This plate joins a stereo depth camera to the end of a steel arm inside a patrol vehicle. The origin is the centre of the arm's end face, with y up along that face.

1. Arm: steel tube 25 square with a wall of 1.5, closed by this plate. Its inside must stay vented.
2. Camera: 170 wide, 32 high and 30 deep, 170 g. Its back lies on the plate, with its middle at y = 64.
3. The camera has two M6 threads at x = ±40, y = 64. Its screws go in from behind.
4. Its cable leaves the middle of its back, with a plug up to 15 across.
5. Shocks reach 10 g.
6. The plate is coated with the arm. Sixty are needed a year.

Everything lies in one plane, so a laser-cut flat of S235 does the job and welds straight to the arm. It is 3.04 thick, 104 wide and 96 high, with corners of 8.

Its lower edge is at y = −18, which leaves about 5 mm below the tube for the weld. The upper edge is at 78, 14 above the camera's screws.

There are four holes. Two of 6.6 take the M6 screws, one of 16 between them passes the cable's plug, and another of 6.6 at the origin vents the tube.

Ten g on the camera is 17 N, about 51 above the tube's edge, or 0.87 N m. Even if only a strip as wide as the tube carried it, the stress would be 23 MPa.

CAD program (OpenSCAD, mm):

```openscad
// Camera plate. Welded on the camera arm's end, which lies at the origin.

$fn = 96;

STEREO_PITCH = 80;
STEREO_RISE = 64;
STEREO_PLATE = [104, 96];
CLEVIS_T = 3.04;

module rounded_rectangle(size, r) {
    offset(r) square([size.x - 2 * r, size.y - 2 * r], center = true);
}

linear_extrude(CLEVIS_T)
difference() {
    translate([0, STEREO_RISE + 14 - STEREO_PLATE.y / 2])
        rounded_rectangle(STEREO_PLATE, 8);

    circle(3.3);  // vents the arm
    for (x = [-1, 1] * STEREO_PITCH / 2)
        translate([x, STEREO_RISE]) circle(3.3);

    translate([0, STEREO_RISE]) circle(8);
}
```
